- Top of the hub that carries a drone's four grasping legs. The hub hangs from the airframe by this plate.
- Datum: hub centre; legs along ±X and ±Y.
- Airframe above: eight M3 standoffs, 76 mm out on each leg axis and 19 mm to either side.
- Cage below: M3 threads on the diagonals, 50 mm out.
- Leg brackets below: M3 threads 44 mm out, 9 mm to either side.
- Servo below: screws at X −32 and 8, Y ±11, tightened from above. Its cable rises near the centre.
- Each leg's ball screw points up through the plate about 58 mm out, and needs a key.
- A regulator, 40 × 18 mm, lies flat on top at (−39, −22), turned 45° clockwise as seen from above.
- A cable saddle, 12 × 8 mm, is stuck on top at (−11, −28), turned likewise.
- Landing: 22 N up from each leg and, in a drift, 11 N sideways at each foot, 300 mm below the plate.
- Ten per year.

Eight standoffs and twelve screws on one level call for a flat plate: 3 mm phenolic laminate, routed and countersunk from above in one set-up.

It is a cross, 162 mm from end to end with arms 50 mm wide, because the standoffs sit out on the leg axes and the cage needs only the middle. A landing bends each arm most beside its key slot, 59 mm out, where 26 mm of width are left: 22 × 17 / 39 = 10 MPa. A drift is worse. The feet then tilt the hub with 4 × 11 × 300 = 13,200 N mm; if the two arms in line hold this alone, 152 mm apart, one of them carries 22 + 87 = 109 N, and 109 × 17 / 39 = 48 MPa. The laminate breaks at about 100 MPa in bending, so the arm holds with a factor of two.

The cage and bracket screws are countersunk flush. The regulator covers two of them and must lie flat.

A 40 × 32 mm centre window passes the servo's cable and gives a key access to two of its screws. A slot at X −32 reaches the other two, with a matching slot opposite. Slots of 28 × 20 mm, 65 mm out, open the way to the leg ball screws.

One more window lies on the +Y side only, as the cable saddle needs the plate on the −Y side.

The model, in CadQuery:

```python
"""Hub plate."""

from math import atan2, cos, degrees, hypot, radians, sin, sqrt
import cadquery as cq

THICK = 3
M3_CLEAR = 3.2
M3_SINK = 6.8  # countersink for ISO 10642
OUTER_BOLT = (76, 19)
WINDOW_R = 8
CABLE_WAY = (32, 40)
CAGE_CORNER = 54
COLUMN_T = 8
COLUMN_SCREW = CAGE_CORNER - COLUMN_T / 2
HUB_PLATE_R = 81
HUB_PLATE_W = 50
FLOOR_CORNER = 55
HUB_SLOT_R, HUB_SLOT, KEY_SLOT_W = 65, (28, 20), 10
HUB_WINDOW_Y, HUB_WINDOW = 29, (44, 14)
TONGUE_SCREW = (44, 9)
SERVO, SERVO_AXIS, SERVO_HOLES = (46.5, 28.5, 34), 11.25, (40, 22)  # bus servo, four M2.5 in its back
SERVO_MID = SERVO_AXIS - SERVO[0] / 2


def polar(r, angle):
    return r * cos(radians(angle)), r * sin(radians(angle))


def turned(point, angle):
    return polar(hypot(*point), degrees(atan2(point[1], point[0])) + angle)


def pairs(point):
    """A pair of holes astride each of the four arms."""
    return [turned((point[0], side * point[1]), 90 * k) for k in range(4) for side in (-1, 1)]


def about_x(corners):
    """Half an outline, completed by its mirror image."""
    return corners + [(x, -y) for x, y in corners[::-1] if y]


def about_xy(corners):
    """A quarter of an outline, completed about both axes."""
    return about_x(corners + [(-x, y) for x, y in corners[::-1] if x])


COLUMN_SCREWS = [polar(COLUMN_SCREW, 45 + 90 * k) for k in range(4)]

half, crook = HUB_PLATE_W / 2, FLOOR_CORNER * sqrt(2) - HUB_PLATE_W / 2
cable_way = cq.Sketch().rect(CABLE_WAY[1], CABLE_WAY[0]).vertices().fillet(WINDOW_R)

plate = (
    cq.Workplane("XY")
    .polyline(about_xy([(HUB_PLATE_R, half), (crook, half), (half, crook), (half, HUB_PLATE_R)]))
    .close()
    .extrude(THICK)
    .edges("|Z and (>X or <X or >Y or <Y)")
    .fillet(5)
    .edges("|Z")
    .edges(cq.selectors.BoxSelector((-60, -60, -1), (60, 60, THICK + 1)))
    .fillet(4)
)

plate = (
    plate.faces(">Z")
    .workplane(origin=(0, 0, 0))
    .placeSketch(cable_way)
    .cutBlind(-THICK)
    # a key reaches the servo's screws
    .pushPoints([(side * (SERVO_HOLES[0] / 2 - SERVO_MID), 0) for side in (-1, 1)])
    .slot2D(SERVO_HOLES[1] + KEY_SLOT_W, KEY_SLOT_W, 90)
    .cutThruAll()
    .pushPoints([(0, HUB_WINDOW_Y)])
    .slot2D(*HUB_WINDOW)
    .cutThruAll()
    .polarArray(HUB_SLOT_R, 0, 360, 4)
    .slot2D(*HUB_SLOT, 90)
    .cutThruAll()
    .pushPoints(pairs(OUTER_BOLT))
    .hole(M3_CLEAR)
    .pushPoints(pairs(TONGUE_SCREW) + COLUMN_SCREWS)
    .cskHole(M3_CLEAR, M3_SINK, 90)
)

result = plate
```
